Each pole of a 125 A, 1,000 V fused switch is a box of two half shells. This part closes one end, where the cable terminal comes out. From the rotor axis, x runs forward, y towards this end and z along the axis.

- The shells, 35 mm wide outside, are open at y = 43, from x = -16.3 to 29.5. Slots beside it can take tongues.
- Further forward, their seam at z = 0 passes a live fuse seat along a wall at y = 56.7. Cover it up to x = 60.
- The terminal, 20 x 3 mm, passes out at x = 3 to 6. Inside, the edge of this palm at z = -10 and the back of the contact knife folded from it, at z = 8.3 and x = -5.9 to 0, need ribs behind them.
- Arc gas must leave sideways. Either side may stand against the mechanism, up to y = 48.5.
- An M8 nut (13 mm flats) at y = 47, behind x = 39, must not turn.
- The fuse seat is a strap with its back at x = 39. Smaller links are held by an M5 screw through it at y = 36.5, whose tip needs room.
- A steel foot hooks on at x = -29 to -20, from y = 32.5, and holds against 38 N forward.
- 80,000 a year.

The cap insulates, guides gas and carries a foot, so I mould it in flame-retardant PA6-GF30.

- **Gas:** the block is 8 mm high and hollowed to a 2 mm roof. Each side has a vent of 20 x 2 + 5 x 2 = 50 mm2, so whichever side faces outwards is open.
- **Terminal:** its slot is 20.2 x 3.2 mm, which guides the bar with 0.1 mm all round.
- **Shield:** a wall 1.15 mm thick at the seam, and 0.8 mm at its sides because of the draft, runs forward to x = 60.5, just inside the shells. Without it, the seam would lie open to the live fuse seat.
- **Nut:** a channel 13.3 mm wide behind the seat keeps the 13 mm flats from turning.
- **Foot:** a leg 8.9 mm thick fills the hook's 9 mm gap, and a block at the middle stops the foot from sliding inwards.
- **Moulding:** the solid rear is cored from both sides to a 2 mm web, because a lump would sink as it cools. Tongues fix the cap between the shells.

CAD program (build123d, mm):

```python
"""Vent cap."""

from functools import cache
from build123d import *

DRAFT = 0.6
WALL = 2
PLAY = 0.2
HALF = 17.5                     # half the width of a module
INNER = HALF - WALL
AXIS = 30.5                     # rotor axis, from the mounting face
STEP = 29.5
LOW = 43
NOTCH_X, NOTCH_Y = -20, 32.5
CAP_TOP = 51
SHIELD_X, SHIELD_Y, SHIELD_T, SHIELD_END = 30.9, 56.7, 1.2, 60.5  # the vent caps' shields round the fuse seats, 111 apart for the longest BS 88 A4 link
BAR_T = 3
BAR_W = 20
PALM_X = 6
KNIFE = 6.8
KNIFE_OUT = KNIFE + BAR_T / 2
SEAT_X = 42
FUSE_A4, FUSE_A2 = 94, 73       # BS 88 fixing centres: M8 for A4, M5 for A2 and A3
NUT_FLATS = 13
FOOT_T = 1.5
FOOT_R = 2.25
FOOT_TOE = 38.5


def level(z):
    return Plane.XY.offset(z)


def outline(points, mode=Mode.ADD):
    """Sketches a face through corners (x, y) or (x, y, radius)."""
    face = Face(Wire.make_polygon([p[:2] for p in points]))
    for x, y, r in (p for p in points if len(p) == 3):
        face = face.fillet_2d(r, face.vertices().sort_by_distance((x, y))[:1])
    add(face, mode=mode)


def span(x0, x1, y0, y1, mode=Mode.ADD):
    outline([(x0, y0), (x1, y0), (x1, y1), (x0, y1)], mode)


def drafted(sketch, amount, mode=Mode.ADD, angle=DRAFT, both=False, rounding=0):
    """Extrudes a sketch so that it narrows away from its plane, with true planes and cones, and rounds the far end."""
    plane, faces, solids = sketch.workplanes[0], sketch.sketch.faces(), []
    extrude(amount=amount, mode=Mode.PRIVATE)
    for length in (amount, -amount)[:1 + both]:
        way = Plane(plane.origin, z_dir=plane.z_dir * length)
        for face in faces:
            solid = Solid.extrude(face, plane.z_dir * length)
            solid = solid.draft([f for f in solid.faces() if abs(f.normal_at().dot(plane.z_dir)) < 0.5], way, angle)
            solids.append(solid.fillet(rounding, solid.faces().sort_by(Axis(way.origin, way.z_dir))[-1].edges()) if rounding else solid)
    add(solids, mode=mode)


CAP_CHAMBER = (-6.6, STEP - 2.2)


@cache
def cap_chamber():
    """The hollow of the vent cap, with the terminal's slot"""
    with BuildPart() as p:
        with BuildSketch(Plane.XZ.offset(-LOW)) as s:
            span(*CAP_CHAMBER, -INNER, INNER)
            span(-4.4, -2, KNIFE_OUT + 0.15, INNER, Mode.SUBTRACT)  # ribs behind the knife and along the palm's edge
            span(PALM_X - BAR_T + 0.1, PALM_X - 0.1, -INNER, -BAR_W / 2 - 0.17, Mode.SUBTRACT)
        drafted(s, LOW + 2 - CAP_TOP)
        with BuildSketch(Plane.XZ.offset(-LOW)) as s:  # the second starts past the seam and the vent, for creepage
            span(PALM_X - BAR_T - 1, PALM_X + 1, -INNER, 0)
        drafted(s, -4)
        with BuildSketch(Plane.XZ.offset(-CAP_TOP)):
            span(PALM_X - BAR_T - 0.1, PALM_X + 0.1, -BAR_W / 2 - 0.1, BAR_W / 2 + 0.1)
        extrude(amount=2.5)
    return p.part


@cache
def screw_relief():
    """Room behind the strap for the tip of an A2 or A3 link's M5 screw"""
    with BuildPart() as p:
        with BuildSketch(Plane.YZ.offset(SEAT_X - BAR_T)):
            with Locations((FUSE_A2 / 2, 0)):
                Circle(2.8)
        extrude(amount=-5)
    return p.part


@cache
def make_vent_cap():
    """Closes the contact chamber, guides the terminal, lets arc gas out sideways, shields a fuse seat and carries a foot."""
    rear, seat = FOOT_T + 0.05 - AXIS, LOW + 0.05
    with BuildPart() as p:
        with BuildSketch() as s:
            outline([(rear, NOTCH_Y + 0.05, FOOT_R + 0.3), (NOTCH_X - 0.05, NOTCH_Y + 0.05, FOOT_R + 0.3), (NOTCH_X - 0.05, seat), (STEP - 0.1, seat),
                     (STEP - 0.1, CAP_TOP), (rear, CAP_TOP, 1)])
        drafted(s, HALF, both=True)
        with BuildSketch() as s:  # tongues into the shells
            span(NOTCH_X - 1, NOTCH_X + FOOT_T, FOOT_TOE + 0.3, LOW - WALL - 0.1)
            span(NOTCH_X + 3.9, NOTCH_X + 5.5, LOW - 3.5, LOW + 1)
            span(STEP - 1, SHIELD_X + 0.8, LOW + 2, LOW + 4)
        drafted(s, INNER - PLAY, both=True)
        with BuildSketch() as s:  # shield between the fuse's seat and the shells' seam, with a channel for the nut
            x, y, front = SHIELD_X + 0.05, SHIELD_Y - 0.05, SEAT_X - BAR_T - 0.05
            low, high = ((FUSE_A4 + way * (NUT_FLATS + 0.3)) / 2 for way in (-1, 1))
            outline([(x, low - WALL), (front, low - WALL), (front, SHIELD_Y - SHIELD_T), (SHIELD_END, SHIELD_Y - SHIELD_T), (SHIELD_END, y), (x, y, 1.2)])
            span(SHIELD_X + SHIELD_T, front, low, high, Mode.SUBTRACT)
        drafted(s, INNER - PLAY, both=True)
        with BuildSketch():  # stop for the foot
            span(-AXIS + 0.2, rear + 1, NOTCH_Y + 2, CAP_TOP - 2)
        extrude(amount=3, both=True)
        for way in (1, -1):
            with BuildSketch(level(way * HALF)) as s:
                outline([(-27, LOW - 1, 0.8), (-22, LOW - 1, 0.8), (-22, LOW + 2, 0.8), (-8.5, LOW + 2, 0.8), (-8.5, CAP_TOP - 2, 0.8), (-27, CAP_TOP - 2, 0.8)])
                with Locations((-24.5, 37.6)):
                    Circle(2.6)
            drafted(s, -way * (HALF - 1), Mode.SUBTRACT, rounding=0.5)
            with BuildSketch(level(way * HALF)):  # vents
                outline([(4, LOW + 2), (24, LOW + 2), (24, CAP_TOP - 2), (19, CAP_TOP - 2), (19, LOW + 4), (4, LOW + 4)])
            extrude(amount=-way * 2.5, mode=Mode.SUBTRACT)
        add([cap_chamber(), screw_relief()], mode=Mode.SUBTRACT)
    return p.part


result = make_vent_cap()
```
